On the right flank of a driverless truck, people on foot need an emergency stop with two push buttons and a key switch under it. The part that holds them closes the gap between a side panel ending at y 731 and the body's rear edge at y 840, from a leg's wall at z 325 up to a cover line that rises from z 1250 to 1264 (y from the nose, z from the floor). Behind it stands a post from y 816 to 836, with M6 threads at z 380, 760 and 1170. The units fit 22 mm panel holes, the stop's head is 40 mm wide, their contact blocks reach 15 mm to each side, and a hand may strike with 150 N. Build 200 a year.

Hands strike this strip, but it can be screwed only along the post at its rear edge. With 3 mm of S235, a blow of 150 N on a button, 51 mm from the screws, bends it by about 0.14 mm if 100 mm of its height helps. The screws above and below the buttons stand 410 mm apart, so the strip, 107 mm wide, also twists between them: by 0.01 rad at most, or another 0.5 mm at the button. It gives some 0.7 mm in all, at stresses far below the steel's yield, and springs back.

The buttons stand on one line at y 775. Their contact blocks then end at y 790, 26 mm clear of the post. The stop is on top at z 1046, where a standing person finds it first, and the others follow 52 to 54 mm apart, so a gloved hand presses one at a time.

The strip is a separate piece from the side panel, so that panel comes off without unplugging a button. It is laser-cut with its four 22.3 mm holes, its edges are broken on a router, and it is powder-coated. A 2 mm seam separates it from the panel.

CAD program (build123d, mm):

```python
"""Control strip."""

from build123d import *

X = Vector(1, 0, 0)
CLEAR = {3: 3.4, 4: 4.5, 5: 5.5, 6: 6.6, 8: 9, 10: 11, 12: 13.5, 16: 17.5, 20: 22}
BODY_X, BODY_Y = 635, 840  # half width; rear face of the body
SKIRT_TOP = 325
WALL_T = 4
PANEL_T = 3
PANEL_X, PANEL_SEAM = BODY_X - PANEL_T, 732
PANEL_OUTLINE = [(216, SKIRT_TOP + 1), (216, 880, 1000), (266, 1104, 150), (314, 1174, 90), (640, 1239, 1500), (PANEL_SEAM - 1, 1250)]
BUTTON_Y, BUTTON_Z = 775, (1046, 992, 940, 888)


def facing(point, way, x_dir=None):
    """A place whose z points along way."""
    return Location(Plane(origin=point, z_dir=way, x_dir=x_dir))


def outline(corners):
    """A closed sketch through (u, v) or (u, v, corner radius)."""
    turn = sum(a[0] * b[1] - a[1] * b[0] for a, b in zip(corners, [*corners[1:], corners[0]]))
    with BuildSketch() as sketch:
        Polygon(*[c[:2] for c in (corners if turn > 0 else corners[::-1])], align=None)
        for u, v, *radius in corners:
            if radius:
                fillet(sketch.vertices().sort_by_distance((u, v, 0))[0], radius[0])
    return sketch.sketch


def plate(normal, start, thickness, corners, mode=Mode.ADD):
    """Extrudes an outline in (y, z), (x, z) or (x, y) along the axis named, from start."""
    plane = {"x": Plane.YZ.offset(start), "y": Plane.XZ.offset(-start - thickness), "z": Plane.XY.offset(start)}[normal]
    extrude(plane * (outline(corners) if isinstance(corners, list) else corners), thickness, dir=plane.z_dir, mode=mode)


def boss(places, d, height, start=0, mode=Mode.ADD):
    """Round bosses that rise along each place's z."""
    with Locations(*[at * Pos(0, 0, start) for at in places]):
        Cylinder(d / 2, height, align=(Align.CENTER, Align.CENTER, Align.MIN), mode=mode)


def holes(places, d, depth, start=0):
    """Holes that sink from start under each place, against its z."""
    boss(places, d, depth, -start - depth, Mode.SUBTRACT)


STRIP_PANEL_SCREWS = [facing((BODY_X, BODY_Y - WALL_T - 10, z), X) for z in (380, 760, 1170)]
buttons = BUTTON_Z

with BuildPart() as strip:
    plate("x", PANEL_X, PANEL_T, [(PANEL_SEAM + 1, SKIRT_TOP + 1), (BODY_Y, SKIRT_TOP + 1), (BODY_Y, 1264, 6), (PANEL_SEAM + 1, PANEL_OUTLINE[-1][1])])
    holes(STRIP_PANEL_SCREWS, CLEAR[6], PANEL_T)
    holes([facing((BODY_X, BUTTON_Y, z), X) for z in buttons], 22.3, PANEL_T)

result = strip.part
```
